Side guards on a care bed fold lengthwise as a parallelogram, and this upright swings through 84° beside an end upright whose pivots are 340 mm apart. The upper pivot is a 5 mm rivet in a slot 20.6 mm wide, with a wall 13 mm from the rivet's centre; the lower one is a 10 mm pin in a fork 21 mm wide, whose sides reach 15 mm above the pin and whose floor is 21 mm below it. A push on the guard puts up to 370 N on the upright, sideways, 43 mm above the upper pivot. It is handled and wiped daily; 16,000 a year.

A round tube is smooth to the hand, and 20 mm fits both slots with a little play. The material is S355 precision steel tube, chromed after drilling.

The push bends the tube over the lip of the fork: 370 N x 367 mm = 136 N·m, or 227 MPa on the full section. About half of that moment remains at the lower pin, where the hole pierces the most stressed walls and leaves only 208 mm³. There it gives about 330 MPa, under the 355 MPa yield. A 2 mm wall would reach nearly 390 MPa, so the wall is 3 mm.

The tube runs 8 mm past the rivet and 15 mm past the pin. Its corners then turn on radii of 12.8 and 18 mm, inside the 13 and 21 mm available. Both holes, 5.2 and 10.2 mm, are drilled in one jig, so that all uprights swing alike.

The part in CadQuery (millimetres):

```python
"""Rail post, lying along x: the upper rivet at x = 0, the lower pin at x = 340."""

import cadquery as cq

POST_D = 20
POST_WALL = 3
POST_L = 340
POST_TAIL = 8
POST_FOOT = 15
RIVET_HOLE = 5.2
FOOT_HOLE = 10.2


def cross_holes(part, holes):
    """Drills the part in hand right through along y: (x, z, diameter)."""
    for x, z, d in holes:
        drill = cq.Workplane("XZ").moveTo(x, z).circle(d / 2).extrude(POST_D, both=True)
        part = part.cut(drill)
    return part


d = POST_D
wall = POST_WALL
x0 = -POST_TAIL
x1 = POST_L + POST_FOOT
holes = [(0, 0, RIVET_HOLE), (POST_L, 0, FOOT_HOLE)]

part = (
    cq.Workplane("YZ")
    .workplane(offset=x0)
    .circle(d / 2)
    .circle(d / 2 - wall)
    .extrude(x1 - x0)
)

result = cross_holes(part, holes)
```
